Each of a motor's twelve stator teeth needs an insulator on both ends, to carry the coil round the steel: 480,000 a year. Radii are from the motor axis, heights from the end of the steel core.

- Tooth: 3.5 mm wide between 14.5 and 25 mm radius; the next one is 30 degrees away. Two holes of 1.1 mm, 1.75 mm deep, lie at 15.3 and 24.6 mm.
- Slot paper: stands 1.5 mm high along both flanks of the tooth.
- Coil: 40 turns of 0.8 mm wire under tension, built up 1.6 mm at the inner end and 3.95 mm at the outer.
- Connection board: rests on the rear insulators, clear of the coils.
- Rotor: 26.8 mm across, inserted through the ring.
- Frame: a ridge of 53.6 mm bore that the front insulators must pass.

Keep the height under 9 mm. The winding runs at 200 V, and the wound stator is later cured at 150 C.

A saddle between two cheeks makes the end of a bobbin. It is injection moulded in PPS-GF40, which insulates and stays stiff through the 150 C cure.

The saddle is as wide as the tooth and 2.3 mm high. Its flanks are straight for 1.5 mm, where the paper stands, and then round over with 0.8 mm radius, so the wire never bends over a sharp edge or bare steel.

The cheeks follow the coil. At the outer end it reaches 2.3 + 3.95 = 6.25 mm, so that cheek is 7 mm high and 12.2 mm wide, and it holds the board clear of the copper. The inner cheek is 4.3 mm high against 3.9 mm of coil. At 7.2 mm width it leaves 0.14 mm to its neighbour. Both are 0.8 mm thick, which keeps 0.3 mm to the rotor and to the frame's ridge.

Two 1 mm pegs stop the insulator from turning until the coil traps it. They are 0.25 mm shorter than their holes, so the insulator sits flat on the steel.

The model, in FreeCAD:

```python
"""Insulator. The end of the bobbin: a saddle between two cheeks that are as wide as the coil."""

import math

import FreeCAD as App
import Part
from FreeCAD import Vector

DRAFT = 0.6
TOOTH_W = 3.5
SHOE_X = 14.5
YOKE_X = 25
PEG_XS = (15.3, 24.6)
PEG_D = 1
PEG_L = 1.5
LINER_PROUD = 1.5
SADDLE_R, CHEEK_T, CHEEK_W, CHEEK_H, BACK_W, BACK_H = 0.8, 0.8, 7.2, 4.3, 12.2, 7
SADDLE_H = LINER_PROUD + SADDLE_R


def rectangle(x, length, width, z):
    """Rectangular wire at height z, centred on (x, 0)."""
    x0, x1, y = x - length / 2, x + length / 2, width / 2
    return Part.makePolygon([
        Vector(x0, -y, z), Vector(x1, -y, z), Vector(x1, y, z), Vector(x0, y, z), Vector(x0, -y, z),
    ])


def round_top(shape, height, radius):
    """Fillet the two top edges that run along X."""
    edges = [
        e for e in shape.Edges
        if abs(e.CenterOfMass.z - height) < 1e-4 and abs(e.CenterOfMass.y) > 0.1
    ]
    return shape.makeFillet(radius, edges)


saddle = Part.makeBox(
    YOKE_X - SHOE_X + CHEEK_T, TOOTH_W, SADDLE_H, Vector(SHOE_X - CHEEK_T / 2, -TOOTH_W / 2, 0)
)
saddle = round_top(saddle, SADDLE_H, SADDLE_R)

parts = []
for x, width, height in ((SHOE_X - CHEEK_T / 2, CHEEK_W, CHEEK_H), (YOKE_X + CHEEK_T / 2, BACK_W, BACK_H)):
    inset = 2 * height * math.tan(math.radians(DRAFT))
    bottom = rectangle(x, CHEEK_T, width, 0)
    top = rectangle(x, CHEEK_T - inset, width - inset, height)
    cheek = Part.makeLoft([bottom, top], True, True)
    parts.append(round_top(cheek, height, height - LINER_PROUD))

for x in PEG_XS:
    parts.append(Part.makeCylinder(PEG_D / 2, PEG_L, Vector(x, 0, -PEG_L)))

result = saddle.multiFuse(parts).removeSplitter()
Part.show(result)
```
